A gripper is worked by bending the wrist. This piece sits on the forearm, carries the wrist hinge and anchors the rod that pulls the gripper shut.

Datum: wrist axis, x toward the elbow, z out of the back of the arm, y across.
- Hinge: the hand piece's arms end at y = ±50.2. Its two 9 mm bolt shanks lie on the axis, fixed to it, with the undersides of their 15.5 mm heads at y = ±60.5. This piece turns on them.
- Rod: an eye 6 mm thick, 8 mm in radius, at x 3, z 62, y 0, on a bolt with a 9 × 17 mm shank whose nut locks on the shoulder. The rod points forward and swings from level to 18° down.
- Rod pull: up to 172 N, from a wrist moment of 10 N m.
- Held by two 25 mm tape straps; wrist up to 66 mm wide.
- Worn on skin, indoors. 20 a year, fitted to each wearer.

The pull acts 62 mm above the hinge and tries to lift the rear of the piece. So it gets a long tail, to x = 141, with strap slots at 58 and 110 mm. If the rear strap worked alone it would hold 10 / 0.110 = 91 N.

Twenty fitted pieces a year suit filament printing in PLA. It is printed upright on supports, with the layers along the tail.

The arch is 8.5 mm thick at its crown and deepens toward the ears, where the hinge load enters. Each ear with its raised seat fills y = 50.5 to 60, which leaves 0.3 mm to the arm and 0.5 mm under the head.

The horn is 17 mm wide, as long as the bolt's shank, so the nut cannot pinch the rod. Its slot is 6.5 mm for the 6 mm eye. A recess in each side leaves a 3 mm web, and a long foot spreads the pull into the arch. The outline's edges on the skin are rounded. The four strap slots, if only cut through, would have sharp mouths against skin and tape: their edges are rounded by 0.5 mm, above and below.

The part in CadQuery (millimetres):

```python
"""Cuff. Origin on the wrist axis."""

import math
import cadquery as cq

HORN_PIVOT = (3, 62)
PIVOT_HOLE = 9.3
LEAD_IN = 0.5
EYE_R, TONGUE = 10, 6
FREE_FORK, FREE_GAP = 17, 0.5  # as wide as the bolt's shank is long: the nut locks on the shoulder and the tongue runs free
STRAP_SLOT = (30, 3.2, 0.8)  # length, width, corner radius
SLOT_EDGE = 0.5  # of the slots' mouths, which touch skin and tape
CROWN, ARCH_R, ARCH_THICK = 35, 85, 8.5
ARCH_INNER_R = 53  # deepens the necks toward the ears
TAIL_END, TAIL_EDGE, TAIL_END_EDGE = 141, 4, 1
ARCH_EDGE, EAR_EDGE, HORN_BLEND = 2, 0.8, 2
SKIN_EDGE = 1.5  # edges that lie on the arm
EAR_INSIDE, EAR_OUTSIDE, EAR_REAR, EAR_TOP, EAR_SEAT, EAR_SEAT_D = 50.5, 59, 28.5, 8, 1, 18
CUFF_SIDE = [(0, 0, EYE_R), (15, -7, 3), (31.5, -4, -12), (40, 15, 0), (150, 15, 0), (150, 35.5, 0), (43, -0.5, 36), (6, 13, -3)]
CUFF_PLAN = [(21.5, 16, 40), (18, 38, 20), (11.5, EAR_INSIDE), (-12, EAR_INSIDE), (-12, EAR_OUTSIDE + 4), (EAR_REAR, EAR_OUTSIDE + 4),
             (EAR_REAR, 28, 24), (68, 26, 60), (102, 15, 100), (TAIL_END, 11.5)]
HORN_FOOT, HORN_THROAT, HORN_ROOT, HORN_EDGE = (71, 31), 19, 28, 1.5
HORN_RECESS, HORN_RECESS_DEPTH = [(30, 42, 5.5), (48.5, 44, 5.5), (30, 56.5, 5.5)], 7
HORN_SLOT_DEPTH = 10  # behind the pivot
SPINE_PAD_X, SPINE_PAD, SPINE_PAD_HEIGHT = 85, (23, 8), 1
WRIST_SLOT, FOREARM_SLOT = (58, 13), (110, 5.5)  # middle of one slot of each pair


def rounded(corners):
    """A sketch through corners (u, v); a third number is that corner's radius."""
    points = [c[:2] for c in corners]
    face = cq.Sketch().polygon(points + points[:1])
    for u, v, radius in (c for c in corners if len(c) > 2):
        face = face.reset().vertices(cq.selectors.NearestToPointSelector((u, v, 0))).fillet(radius)
    return face.reset()


def belted(plane, circles):
    """An outline of arcs (u, v, radius) and their tangents, anticlockwise; a negative radius is hollow."""
    tangents = []
    for (u0, v0, r0), (u1, v1, r1) in zip(circles, circles[1:] + circles[:1]):
        heading = math.atan2(v1 - v0, u1 - u0) + math.asin((r0 - r1) / math.hypot(u1 - u0, v1 - v0))
        out = cq.Vector(math.sin(heading), -math.cos(heading))
        tangents.append((cq.Vector(u0, v0) + out * r0, cq.Vector(u1, v1) + out * r1))
    start = tangents[0][0]
    outline = cq.Workplane(plane).moveTo(start.x, start.y)
    for (_, b), (c, _) in zip(tangents, tangents[1:] + tangents[:1]):
        outline = outline.lineTo(b.x, b.y)
        if (c - b).Length > 1e-6:
            outline = outline.tangentArcPoint(c, relative=False)
    return outline.close()


def both_sides(half, across):
    """Corners of a symmetric outline from those of one half; across is the coordinate that changes sign."""
    return half + [tuple(-n if k == across else n for k, n in enumerate(c)) for c in reversed(half)]


def arch_faces(part):
    """The two largest faces of a part, the lower one first."""
    largest = sorted(part.faces().vals(), key=lambda face: face.Area())[-2:]
    return sorted(largest, key=lambda face: face.BoundingBox().zmax)


def joint(whole, *bodies):
    """The edges of a union along which its bodies meet."""
    def shared(edge):
        middle = cq.Vertex.makeVertex(*edge.positionAt(0.5).toTuple())
        return all(middle.distance(body.val()) < 1e-3 for body in bodies)
    return whole.edges().filter(shared)


def pivot_hole(width):
    """A hole along y, with a lead-in at each mouth."""
    r, side = PIVOT_HOLE / 2, width / 2
    half = [(0, side + 0.2), (r + LEAD_IN + 0.2, side + 0.2), (r, side - LEAD_IN)]
    return cq.Workplane("XY").polyline(both_sides(half, 1)).close().revolve(360, (0, 0, 0), (0, 1, 0))


def horn():
    """The cuff's horn, with a recess in each side and a fork in its nose."""
    x, z = HORN_PIVOT
    part = (
        cq.Workplane("XZ")
        .moveTo(x, z - EYE_R)
        .threePointArc((x - EYE_R, z), (x, z + EYE_R))
        .tangentArcPoint(HORN_FOOT, relative=False)
        .lineTo(HORN_FOOT[0], HORN_ROOT)
        .lineTo(x + HORN_THROAT, HORN_ROOT)
        .lineTo(x + HORN_THROAT, z - EYE_R - HORN_THROAT)
        .tangentArcPoint((x, z - EYE_R), relative=False)
        .close()
        .extrude(FREE_FORK / 2, both=True)
    )
    part = (
        part.faces("<Y or >Y").edges()
        .filter(lambda e: e.geomType() == "CIRCLE" or e.Center().x < x + HORN_THROAT + 1)
        .fillet(HORN_EDGE)
    )
    for side in (1, -1):
        plane = cq.Plane(origin=(0, side * FREE_FORK / 2, 0), xDir=(1, 0, 0), normal=(0, -1, 0))
        part = part.cut(belted(plane, HORN_RECESS).extrude(HORN_RECESS_DEPTH, both=True))
    flats = sorted(part.faces("|Y").vals(), key=lambda face: face.Area())
    floors = flats[:2]
    edges = [e for face in flats for wire in face.innerWires() for e in wire.Edges()]
    edges += [e for face in floors for e in face.Edges()]
    part = part.newObject(edges).fillet(HORN_EDGE)
    # the fork's slot runs out toward -x
    slot = TONGUE + FREE_GAP
    part = part.cut(
        cq.Workplane("XY", origin=(x + HORN_SLOT_DEPTH - 1.5 * EYE_R, 0, z)).box(3 * EYE_R, slot, 4 * EYE_R)
    )
    # the edges round the noses of the fork's cheeks
    part = (
        part.faces("|Y")
        .filter(lambda face: abs(abs(face.Center().y) - slot / 2) < 1e-3)
        .edges("%CIRCLE")
        .chamfer(LEAD_IN)
    )
    return part.cut(pivot_hole(FREE_FORK).translate((x, 0, z)))


ear_thick, ear_y = EAR_OUTSIDE - EAR_INSIDE, (EAR_INSIDE + EAR_OUTSIDE) / 2

# arch over the wrist, cut back to a tail with rounded edges
cuff = (
    cq.Workplane("YZ")
    .moveTo(0, CROWN - ARCH_R).circle(ARCH_R)
    .moveTo(0, CROWN - ARCH_THICK - ARCH_INNER_R).circle(ARCH_INNER_R)
    .extrude(TAIL_END + 1, both=True)
)
cuff = cuff.intersect(
    cq.Workplane("XY").placeSketch(rounded(both_sides(CUFF_PLAN, 1))).extrude(CROWN + 1, both=True)
)
cuff = cuff.newObject(
    [e for e in arch_faces(cuff)[-1].Edges() if EAR_REAR - 1 < e.Center().x < TAIL_END - 1]
).fillet(TAIL_EDGE)
cuff = cuff.newObject(
    [e for e in arch_faces(cuff)[0].Edges() if -EYE_R < e.Center().x < TAIL_END - 1 and abs(e.Center().y) < EAR_OUTSIDE]
).fillet(SKIN_EDGE)
cuff = cuff.faces(">X").edges().fillet(TAIL_END_EDGE)

# ears, with a seat for each bolt's head
cuff = cuff.union(
    cq.Workplane("XY", origin=(0, 0, EAR_TOP - 2 * EYE_R))
    .pushPoints([(0, ear_y), (0, -ear_y)])
    .box(2 * (EAR_REAR - TAIL_EDGE), ear_thick, 2 * EYE_R, centered=(True, True, False))
)
cuff = cuff.intersect(belted("XZ", CUFF_SIDE).extrude(EAR_OUTSIDE, both=True))
cuff = (
    cuff.newObject([arch_faces(cuff)[-1]])
    .edges(cq.selectors.NearestToPointSelector((EAR_REAR, 0, CROWN)))
    .fillet(ARCH_EDGE)
)
cuff = cuff.faces("<Y or >Y").edges().fillet(EAR_EDGE)
for seat_y in (ear_y + EAR_SEAT / 2, -ear_y - EAR_SEAT / 2):
    seat = (
        cq.Workplane("XZ", origin=(0, seat_y, 0))
        .circle(EAR_SEAT_D / 2)
        .extrude((ear_thick + EAR_SEAT) / 2, both=True)
    )
    cuff = cuff.union(seat).cut(pivot_hole(ear_thick + EAR_SEAT).translate((0, seat_y, 0)))

cuff_horn = horn()
cuff = (
    joint(cuff.union(cuff_horn), cuff, cuff_horn)
    .filter(lambda e: e.Center().z > HORN_ROOT + 1)
    .fillet(HORN_BLEND)
)

# low pad on the spine
cuff = cuff.union(
    cq.Workplane("XY", origin=(SPINE_PAD_X, 0, CROWN - SPINE_PAD_HEIGHT))
    .slot2D(*SPINE_PAD)
    .extrude(2 * SPINE_PAD_HEIGHT)
    .faces(">Z").edges().fillet(0.6 * SPINE_PAD_HEIGHT)
)

# strap slots
slot_length, slot_width, slot_corner = STRAP_SLOT
cuff = cuff.cut(
    cq.Workplane("XY")
    .pushPoints([(x, side * y) for x, y in (WRIST_SLOT, FOREARM_SLOT) for side in (1, -1)])
    .box(slot_length, slot_width, CROWN + 1, centered=(True, True, False))
    .edges("|Z").fillet(slot_corner)
)
# their mouths above and below; the pad's foot is shorter and stays as it is
mouths = [wire for face in arch_faces(cuff) for wire in face.innerWires() if wire.BoundingBox().xlen > slot_length - 1]
cuff = cuff.newObject([e for wire in mouths for e in wire.Edges()]).fillet(SLOT_EDGE)

result = cuff
```
